At the tip of each telescopic arm, a small motor swings a finger behind a tote so that the arm can pull it in. Design the bearing housing for the finger's shaft, 1,000 a year, to fit left and right arms alike. The shaft runs parallel to the arm plate, 13 mm off its face, in two flanged plain bushes: 10 mm bore, 12 mm outside, 9 mm long behind a 1 mm flange. There is 34.4 mm along the shaft between its shoulder and the finger's spacer, flanges included. Two M4 screws come through the plate 18 mm below the shaft, 6 and 17 mm from the housing's motor end. Room is 13 mm above the shaft, 31 mm below it and 27 mm out from the plate. If the tote jams, the finger pulls along the shaft with 293 N, about 50 mm off its axis.

A rectangular block does everything here, so I saw it from 6061-T6 bar and drill it: 32 mm long, 26 mm wide and 40 mm high. The two bush flanges bring the length to 34 mm, which leaves the shaft 0.4 mm of end play.

A 12 mm bore runs straight through, so both bushes are in line from one pass. I drill it undersize and ream it to 12 H7, because the bushes are pressed in and a drilled hole would leave them loose. It lies halfway across the width, 13 mm from either side. The M4 threads also run right through. Either side can therefore face an arm plate, and one block fits both arms.

The jam load tilts the shaft with 293 N x 50 mm = 14.7 N m. The bushes' middles are 23 mm apart, so each takes 640 N, or about 7 MPa on its bore. A shorter block would raise that quickly, so I use all the length there is.

The part in CadQuery (millimetres):

```python
"""Finger block."""

import cadquery as cq

FINGER_H = 55
FINGER_BLOCK = (332, 32, 26, 40)
FINGER_SCREWS = [(338, 37), (349, 37)]

x, long, wide, high = FINGER_BLOCK

result = (
    cq.Workplane("XY", origin=(0, 0, 12 - high))
    .box(long, wide, high, centered=(False, True, False))
    .copyWorkplane(cq.Workplane("YZ", origin=(long, 0, 0)))
    .pushPoints([(0, 0)])
    .hole(12)
    .copyWorkplane(cq.Workplane("XZ", origin=(0, -wide / 2, 0)))
    .pushPoints([(u - x, h - FINGER_H) for u, h in FINGER_SCREWS])
    .hole(4)
)
```
